- Reaches forward from a field robot's mast and carries a small camera that looks down on the crop.
- Mast: upright round tube, 25 mm across. Datum: its axis.
- A separate clamp piece on the far side of the mast pulls the arm onto it with two M5 screws, level, 20 mm ahead of and behind the axis, tightened to 1.2 N m.
- Arm and clamp must not meet: their facing sides are 15 mm apart.
- The camera's cradle lies flat on the side that faces the mast. It has an M5 pivot 146 mm ahead and an M5 lock screw 16 mm behind that. Users want to move it at least 50 mm further forward.
- Camera and cradle weigh under 0.2 kg; allow for 50 N from a hand at the tip.
- Outdoors. Ten a year.

A camera that slides along the arm calls for a slot, so the arm is 20 x 20 aluminium profile, slot 5, sawn to 270 mm. Slot nuts take the clamp's screws and the cradle's alike, and no hole is drilled.

The mast's seat is milled across one face, 35 mm from the rear end: a 12.5 mm radius, 5 mm deep. It touches the tube over 20 mm of its width, keeps the arm from rolling on it, and leaves the facing side 7.5 mm from the mast's axis, half of the 15 mm gap.

Ahead of the mast there are 235 mm, which leaves 89 mm beyond the camera's pivot. A 50 N pull at the tip gives 11.8 N m. The seat is the weakest place: against a sideways pull it has a section modulus of about 340 mm³ left, so some 35 MPa. The clamp's screws bend it too: at 1.2 N m each pulls with about 1.2 kN, 20 mm from the mast's axis, which gives up to 24 N m and 71 MPa. Together that is at most 105 MPa, and the profile, 6063-T6, yields at about 170. At 4 N m, usual for M5 in this frame, the screws alone would give up to 235 MPa and could bend the arm for good, so they are tightened with a torque driver.

Only friction keeps the arm from turning round the mast. At 1.2 N m the screws press arm and clamp onto the tube with 2.4 kN each, 12.5 mm from its axis; with a friction of 0.15 to 0.2 that holds 9 to 12 N m. A sideways pull of 50 N at the tip may therefore turn the arm, and the camera with it. The torque must rise to 1.8 N m, which holds at least 13.5 N m and brings the seat to at most 141 MPa, still below yield.

CAD program (build123d, mm):

```python
"""Sensor arm, along z from the middle of its rear end; y is up, and the mast's axis stands at x = -17.5, z = 35."""

from collections import namedtuple
from build123d import *

BAR = 20
BAR_CORNER = 2
SLOT, SLOT_LIP, SLOT_WIDE, SLOT_WALL, SLOT_FLOOR, SLOT_DEEP = 5.2, 1.8, 11.8, 1, 4.6, 6.35
CORE = 4.2  # the core hole is the M5 tap's drill size
END_THREAD = 14
SINK, SINK_DEEP = 9, 6.5  # screw heads lie sunk on the profile's core
M5_HOLE = 5.5
INNER_Y = 200
SIDE_Y, OUTER_Y = INNER_Y + BAR / 2, INNER_Y + BAR
REAR_X, MID_X, LEG_X = -520, -305, 40
UPRIGHT_X = LEG_X + BAR
LOWER_Z, POST = 290, 125
UPPER_Z = LOWER_Z + POST + BAR
UPPER_TOP = UPPER_Z + BAR / 2
FOOT_Z, UPRIGHT_TOP = 100, 550
UPRIGHT_SCREWS_Z = (180, 380)
FRONT_POST_Y = 175
BRIDGE_Z = 510
FRONT_X, FRONT_RAIL = 130, 520
MAST_RAIL, MAST_RAIL_SCREW_Y = 270, 110
RIGHT, LEFT = -1, 1
HAND = {RIGHT: "right", LEFT: "left"}
DOWEL_AT = (25, 24.5)
LAPTOP = (280, 380, 27)
JAW_Y = LAPTOP[1] / 2 + 1
MAST_D = 25
ARM = 270
ARM_CLAMP = 70
ARM_SCREW = 20
SADDLE_DEEP = 5  # the arm and its clamp each have a seat for the mast
ARM_Y = MAST_D / 2 - SADDLE_DEEP
RECEIVER_SCREWS_Z = (580, 640)
RECEIVER_POST = 380
PUCK_POST = 245
PUCK_POST_Y = -55
TILT_Z = 465
TILT_LOCK_R = 20
UP = Vector(0, 0, 1)
ACROSS = Vector(0, 1, 0)


def spot(at, z=UP, x=None):
    """A place with its z axis, and its x axis if that matters."""
    return Location(Plane(origin=at, z_dir=z, x_dir=x))


Bar = namedtuple("Bar", "length sunk tapped drilled saddles", defaults=((), (), (), ()))
RAIL_START, LOWER_UNDER = REAR_X - BAR / 2, LOWER_Z - BAR / 2
LEG = UPPER_Z - BAR / 2 - FOOT_Z
FRONT_POSTS = [(INNER_Y + side * FRONT_POST_Y, 0) for side in HAND]
RAIL_ENDS = [(OUTER_Y + side * SIDE_Y, 0) for side in HAND]


def upright(side):
    to_leg = [(z - FOOT_Z, 0) for z in UPRIGHT_SCREWS_Z]
    return Bar(UPRIGHT_TOP - FOOT_Z, [*to_leg, (BRIDGE_Z - FOOT_Z, 180), (LOWER_Z - FOOT_Z, 90 * side), (UPPER_Z - FOOT_Z, 90 * side)])


BARS = {
    "Upper rail": Bar(LEG_X + BAR / 2 - RAIL_START, [(x - RAIL_START, 0) for x in (REAR_X, MID_X, -LEG_X, LEG_X, DOWEL_AT[0])]),
    "Lower rail": Bar(-LEG_X - BAR / 2 - RAIL_START, [(x - RAIL_START, 0) for x in (REAR_X, MID_X)], [1]),
    "Post": Bar(POST, tapped=[0, 1]),
    "Rear leg": Bar(LEG, [(LOWER_Z - FOOT_Z, 0)], [0, 1]),
    "Front leg": Bar(LEG, tapped=[0, 1]),
    "Right upright": upright(RIGHT),
    "Left upright": upright(LEFT),
    "Cross rail": Bar(2 * INNER_Y),
    "Lower front rail": Bar(2 * INNER_Y, FRONT_POSTS, [0, 1]),
    "Upper front rail": Bar(2 * INNER_Y, [*FRONT_POSTS, (INNER_Y + PUCK_POST_Y, 180)], [0, 1]),
    "Riser": Bar(BRIDGE_Z - BAR / 2 - UPPER_TOP, tapped=[1]),
    "Top rail": Bar(2 * OUTER_Y, RAIL_ENDS),
    "Mast rail": Bar(MAST_RAIL, [(MAST_RAIL / 2 + side * MAST_RAIL_SCREW_Y, 0) for side in HAND]),
    "Stub": Bar(FRONT_X - UPRIGHT_X - BAR, tapped=[0, 1]),
    "Sensor rail": Bar(FRONT_RAIL, [*[(FRONT_RAIL / 2 + y, 0) for y in (-SIDE_Y, SIDE_Y, PUCK_POST_Y)], (FRONT_RAIL / 2, 270)]),
    "Hanger": Bar(POST, tapped=[0], drilled=[BRIDGE_Z - BAR / 2 - TILT_Z - up for up in (0, TILT_LOCK_R)]),
    "Stop rail": Bar(2 * JAW_Y, tapped=[0, 1]),
    "Receiver post": Bar(RECEIVER_POST, [*[(z - LOWER_UNDER, 180) for z in (LOWER_Z, BRIDGE_Z, BRIDGE_Z + BAR)], *[(z - LOWER_UNDER, 0) for z in RECEIVER_SCREWS_Z]]),
    "Puck post": Bar(PUCK_POST, [(BRIDGE_Z - UPPER_TOP, 180)], [0, 1]),
    "Sensor arm": Bar(ARM, saddles=[ARM_CLAMP / 2]),
    "Arm clamp": Bar(ARM_CLAMP, drilled=[ARM_CLAMP / 2 + way * ARM_SCREW for way in (-1, 1)], saddles=[ARM_CLAMP / 2]),
}


def bar_section():
    face = BAR / 2
    half = [(face - SLOT_DEEP, SLOT_FLOOR / 2), (face - SLOT_LIP - SLOT_WALL, SLOT_WIDE / 2), (face - SLOT_LIP, SLOT_WIDE / 2), (face - SLOT_LIP, SLOT / 2), (face, SLOT / 2)]
    with BuildSketch() as section:
        RectangleRounded(BAR, BAR, BAR_CORNER)
        with PolarLocations(0, 4):
            Polygon(*[(x, -y) for x, y in half], *half[::-1], align=None, mode=Mode.SUBTRACT)
        Circle(CORE / 2, mode=Mode.SUBTRACT)
    return section.sketch


def bar_face(along, turn):
    """The middle of a bar's face, with z pointing out of it."""
    return Rot(0, 0, turn) * Location((BAR / 2, 0, along), (0, 90, 0))


name = "Sensor arm"

bar, section = BARS[name], bar_section()
with BuildPart() as piece:
    extrude(section, amount=bar.length)
    for along, turn in bar.sunk:
        with Locations(bar_face(along, turn)):
            CounterBoreHole(M5_HOLE / 2, SINK / 2, SINK_DEEP, BAR)
    for along in bar.drilled:
        with Locations(bar_face(along, 0)):
            Hole(M5_HOLE / 2, BAR)
    for along in bar.saddles:
        with Locations(spot((-BAR / 2 - ARM_Y, 0, along), ACROSS)):
            Cylinder(MAST_D / 2, BAR, mode=Mode.SUBTRACT)
    for end in bar.tapped:
        with Locations((0, 0, end * bar.length)):
            Cylinder(5 / 2, 2 * END_THREAD, mode=Mode.SUBTRACT)

result = piece.part
```
